A patrol robot carries its cameras on a hollow aluminium mast. This part joins the mast's foot to the frame and can be unscrewed for repair. All positions are from the mast's axis.

- Below: a flat steel plate with a 126 mm cable hole and six M8 threads on a 182 mm circle, the first one straight to the side.
- Above: the mast's foot, an aluminium tube, 156 mm outside and 146 mm inside, joined for good.
- Cables with their plugs pass through the middle.
- In front, a rain dam runs straight across at 98 mm, at the height of this part.
- Load: a 300 N push on the robot's head, from any side, arrives here as 205 N m; the mast and head weigh about 15 kg.
- M8 cap screws, with heads of 13 mm, must be reachable from above.
- Outdoor use, 200 a year.

A moment of 205 N m on six screws pulls the most loaded one with 4 × 205 / (6 × 0.182) = 750 N. The question is then how thick the plate must be between tube and screws.

The screws stand 13 mm outside the tube. For each, a strip about 82 mm wide bends with 750 × 13 = 9.8 N m, which is 8 MPa at a thickness of 9.53 mm. The plate is thick for stiffness and to stay flat when the tube is welded on. It is 6061-T6, which welds to the aluminium foot.

The outline is a 208 mm circle, so each screw head has 6.5 mm to the edge and the same to the tube, where the weld runs. A full circle would reach 104 mm and strike the rain dam, so the front is cut flat at 92 mm.

Outline, 126 mm cable hole and 9 mm screw holes are all laser-cut in one go.

The part in CadQuery (millimetres):

```python
"""Foot flange."""

import cadquery as cq

THICK = 9.53
FOOT_FLANGE_D, FOOT_FLAT, FOOT_CIRCLE, CABLE_WAY_D = 208, 92, 182, 126


def foot_outline():
    """The flange's outline, with a flat toward the rain dam in front (+y)."""
    disc = cq.Workplane("XY").circle(FOOT_FLANGE_D / 2).extrude(THICK)
    front = cq.Workplane("XY").center(0, FOOT_FLAT + 20).rect(FOOT_FLANGE_D, 40).extrude(THICK)
    return disc.cut(front).edges("|Z").edges(">Y").fillet(6)


flange = (
    foot_outline()
    .faces(">Z")
    .workplane(origin=(0, 0, 0))
    .hole(CABLE_WAY_D)
    .polarArray(FOOT_CIRCLE / 2, 0, 360, 6)
    .hole(9)
)

result = flange
```
